Please design the elbow shell for a figure whose arms are bent at a right angle for good. It carries nothing; a steel core does that. Guests see it and touch it.

Datum: the point where the arm's upright and forward axes cross. The upper arm ends 41 mm above it, 64 mm across, with a spigot 59 mm across and 4 long pointing down. The forearm's shell begins 64 mm ahead, also 64 across. A disc 54.8 mm across and 6 thick straddles that joint and centres both shells. Through the elbow runs the core, a 20 mm square tube bent to a 60 mm centre-line radius, its plane 6 mm to one side of the axes. The shell is slid along the core from its end. 300 a year.

A hollow bent shape with no seam is what rotational moulding makes well, and its tool is affordable at 300 a year. The shell is PA6 with 3 mm walls, painted.

The look is a knuckle, a ball of 37 mm radius, slightly fatter than the arms. A ball alone wouldn't clear the core: on the inside of its bend, the tube's corner lies about 37 mm from the centre, and the ball's inside ends at 34. So two short barrels join it, one of 35 mm radius going up and one of 34.5 going forward. The core's bend runs through the room where they meet.

The moulding comes out closed, and both ends are opened on the mill. That puts accuracy where it counts: 59.2 mm for the upper arm's spigot, and 55 for the disc. The front ends 0.1 mm short of the forearm, for the glue.

The rims at both ends have a 2 mm radius in the tool. Powder fills a sharp corner badly, and the rims stand 3 mm proud of the upper arm and 2.5 mm proud of the forearm, where guests touch them. The radius begins 1 mm outside the upper arm's face and 0.5 mm outside the forearm's, which leaves the faces that meet the arms whole.

The part in CadQuery (millimetres):

```python
"""Elbow."""

import cadquery as cq

WALL = 3
BOND = 0.1  # glue line
LOW_SPIGOT_D = 59
DISC_SEAT = 55
KNUCKLE_R, ELBOW_R, ELBOW_UP, ELBOW_AHEAD = 37, 35, 41, 64
RIM_EDGE = 2  # the tool's radius at both ends
UP = (0, 0, 1)
FRONT = (0, -1, 0)


def rod(d, start, way, length):
    return cq.Workplane(obj=cq.Solid.makeCylinder(d / 2, length, cq.Vector(*start), cq.Vector(*way)))


def elbow_body(wall=0.0):
    arms = rod(2 * (ELBOW_R - wall), (0, 0, 0), UP, ELBOW_UP - wall).add(
        rod(2 * (ELBOW_R - wall) - 1, (0, 0, 0), FRONT, ELBOW_AHEAD - BOND - wall)
    )
    knuckle = (
        cq.Workplane("XY")
        .sphere(KNUCKLE_R - wall)
        .rotate((0, 0, 0), (0, 0, 1), 45)
        .rotate((0, 0, 0), (0, 1, 0), 90)
        .union(arms)
    )
    if wall:
        knuckle = knuckle.edges("%BSPLINE").fillet(wall)
    return knuckle


result = (
    elbow_body()
    .faces("%PLANE").edges().fillet(RIM_EDGE)  # its only flat faces are the two ends
    .cut(elbow_body(WALL))
    .cut(rod(LOW_SPIGOT_D + 2 * BOND, (0, 0, ELBOW_UP - 4), UP, 7))
    .cut(rod(DISC_SEAT, (0, 4 - ELBOW_AHEAD, 0), FRONT, 7))
)
```
